- Turns a piston's stroke into the opposed motion of two gripper jaws, pulling and pushing.
- Datum: rod axis, in the housing's stop face, jaws closed. "Below" is toward the jaws.
- Jaw slots: T-shaped, at 45°. Their outer faces lie 44 mm from the axis at 17 below, and diverge upward. Head room 39.8 wide and 9.08 deep; neck 19.8 wide; lips 10 thick.
- With the jaws open, the lips overlap only the 11 mm of height next to the back face.
- Housing: well 112 x 41 mm, R6.5. A cover plate lies 52.5 below; travel is 35 down.
- Bush: 30 mm bore, which may close by 0.04, from 0.3 to 14.3 above. A 1 mm chamfer at the bore's lower end makes room for a fillet at the rod's root.
- Piston: seats on the rod's end at 51.5 above, held by an M12 screw.
- Pull: 8.9 kN in normal use, shared by both jaws; rarely 11.8 kN, all on one jaw, then with 9.7 kN sideways.
- Greased; 300 a year.

Sliding faces under load call for a hard skin over a tough core, so this is 16MnCr5: milled with stock, case-hardened, then ground on the slides, their roots and the rod.

The body is 17 mm high, which leaves 0.5 mm to the cover plate at full travel. At 104 x 39 mm it clears the well all round.

Each slide is 9 mm thick on a 19 mm web, with an 11 mm groove behind it for the 10 mm lip. In the open position about 15.6 mm of slide bears, and its root bends at some 75 MPa in normal use. A sharp root would multiply that, so it gets a 2.2 mm fillet. The fillet is sunk 1.8 mm into the web, because the lip's corner would strike one that stood proud.

The rod is 29.93 mm, still free if the bush closes. The one-sided load acts 43 mm off the axis and bends it at about 170 MPa. Chamfers of 1 mm on the back's edges and the rod's end help it in.

The model, in build123d:

```python
"""Wedge hook. The origin is on the nose."""

from math import cos, radians, sin, tan
from build123d import *

G14 = 13.157  # G1/4 pipe thread, ISO 228
THREADS = {3: (0.5, 2.5), 4: (0.7, 3.3), 5: (0.8, 4.2), 8: (1.25, 6.8), 12: (1.75, 10.2), 16: (2, 14), G14: (1.337, 11.8)}
DRILL_POINT = 140
SLIDE_ANGLE = 45
NOSE_Z, WEDGE_H, WEDGE_L, WEDGE_W, WEB_W, WEDGE_LEAD_IN = 35.5, 17, 104, 39, 19, 1
SLIDE_X = 44  # where a slide's outer face meets the nose
SLIDE_T = 9
HOOK_ROOM = 11
WEDGE_PLAY = 0.4
GROOVE_R, ROOT_R = 0.8, 2.2  # the groove's inner corner, and the fillet at the slide's root, which is sunk into the web to clear the hook
ROOT_OFFSET, ROOT_Y = SLIDE_T + ROOT_R, WEB_W / 2 + WEDGE_PLAY  # that fillet's axis, from the slide's outer face and from the middle
ROD_D, ROD_PLAY, ROD_FILLET, ROD_END_Z, ROD_THREAD = 30, 0.07, 1.5, 104, 25  # the bush closes by up to 0.04 as it is pressed in
UP = (Align.CENTER, Align.CENTER, Align.MIN)


def drill_depth(d, thread):
    """Full-diameter depth of the tap drill under a thread of that length."""
    return thread + 2 * THREADS[d][0]


def point_length(d):
    return d / 2 / tan(radians(DRILL_POINT / 2))


class Drilling(BasePartObject):
    """A round hole down from the face, through corners (diameter, depth); pointed, it ends in the drill's cone."""

    def __init__(self, *corners, pointed=False):
        d, depth = corners[-1]
        with BuildPart() as hole:
            with BuildSketch(Plane.XZ):
                Polygon((0, 0), *[(w / 2, -z) for w, z in corners], (0, -depth - pointed * point_length(d)), align=None)
            revolve(axis=Axis.Z)
        super().__init__(hole.part, mode=Mode.SUBTRACT)


def mouth(d, lead):
    return [(d + 2 * lead, 0), (d, lead)] if lead else [(d, 0)]


def tapped_hole(d, thread, depth=None, lead=0):
    core = THREADS[d][1]
    Drilling(*mouth(d, lead), (d, thread), (core, thread), (core, depth or drill_depth(d, thread)), pointed=True)


def top(x, y, z):
    return Plane((x, y, z))


def slide_plane(nose_z, way=1):
    """On a slide's outer face: x runs along the slide, z into the wedge."""
    a = radians(SLIDE_ANGLE)
    return Plane((way * SLIDE_X, 0, nose_z), x_dir=(way * sin(a), 0, cos(a)), z_dir=(-way * cos(a), 0, sin(a)))


def wedge_outline():
    """Corners (x, z) of the wedge, from its nose."""
    tip_z = (WEDGE_L / 2 - SLIDE_X) / tan(radians(SLIDE_ANGLE))
    right = [(SLIDE_X, 0), (WEDGE_L / 2, tip_z), (WEDGE_L / 2, WEDGE_H)]
    return right + [(-x, z) for x, z in reversed(right)]


def round_edges(part, z):
    """The edges that lie at height z."""
    return part.edges().filter_by(Plane.XY).filter_by_position(Axis.Z, z - 0.01, z + 0.01)


rod_end = ROD_END_Z - NOSE_Z
with BuildPart() as wedge:
    with BuildSketch(Plane.XZ):
        Polygon(*wedge_outline(), align=None)
    extrude(amount=WEDGE_W / 2, both=True)
    chamfer(round_edges(wedge, WEDGE_H), WEDGE_LEAD_IN)
    for way in (-1, 1):  # grooves for the jaws' hooks, with the fillet at the slide's root
        slide = slide_plane(0, way)
        with BuildSketch(Plane(slide.origin, x_dir=slide.z_dir, z_dir=slide.x_dir)):
            with Locations(*[(SLIDE_T + HOOK_ROOM / 2, sy * (WEB_W + WEDGE_W) / 2) for sy in (-1, 1)]):
                RectangleRounded(HOOK_ROOM, WEDGE_W, GROOVE_R)
            with Locations((ROOT_OFFSET, -ROOT_Y), (ROOT_OFFSET, ROOT_Y)):
                Circle(ROOT_R)
        extrude(amount=WEDGE_L / 2, both=True, mode=Mode.SUBTRACT)
    with Locations((0, 0, WEDGE_H)):
        Cylinder((ROD_D - ROD_PLAY) / 2, rod_end - WEDGE_H, align=UP)
    fillet(round_edges(wedge, WEDGE_H).filter_by(GeomType.CIRCLE), ROD_FILLET)
    chamfer(round_edges(wedge, rod_end), WEDGE_LEAD_IN)
    with Locations(top(0, 0, rod_end)):
        tapped_hole(12, ROD_THREAD)

result = wedge.part
```
